Plates on a switch's 25 mm h9 shafts need hubs to pass on their torque. Each switch has four such places, which should share one part: at two of them sit the 4 mm arms of an earthing blade, with round heads 48 across, and at two the 6 mm discs that stop the handle. The worst case is an operator leaning on the handle against a stop, 200 N·m through a single hub, in either direction and without any play developing. Make 4,800 a year; they live indoors with occasional condensation.

Arms and discs are welded to their hubs, so I take S235, turn it as a plain ring and zinc it after welding.

A reversing 200 N·m would soon loosen a clamp or a set screw. An 8 mm heavy-duty spring pin right across hub and shaft stays tight. It sees 200 N·m / 25 mm = 8 kN at each side of the shaft, and bears about 21 kN there.

The pin then sets the ring. With an outside of 40 the standard 40 long pin ends flush, and the wall is 7.45. The pin's ends taper over 1.8, so it bears on only 5.65 of that, with 200,000 / 30.75 = 6.5 kN over 8 x 5.65 mm², or 144 MPa, which is 61% of the yield of 235. The same 40 leaves a ledge of 4 for the weld on the arms' heads.

A length of 16 keeps 4 of metal on each side of the pin hole. The bore of 25.1 slides on the bright shaft.

The part in OpenSCAD (millimetres):

```openscad
// Earthing hub.

$fn = 192;

HUB_BORE = 25.1;
HUB_LENGTH = 16;
CROSS_PIN_D = 8;
CROSS_PIN_LENGTH = 40;
eps = 1;

// A hole across the shaft's axis.
module cross_hole(d, reach = 30) {
    cylinder(d = d, h = 2 * reach, center = true);
}

difference() {
    rotate([0, 90, 0])
        difference() {
            cylinder(d = CROSS_PIN_LENGTH, h = HUB_LENGTH, center = true);
            cylinder(d = HUB_BORE, h = HUB_LENGTH + 2 * eps, center = true);
        }
    cross_hole(CROSS_PIN_D);
}
```
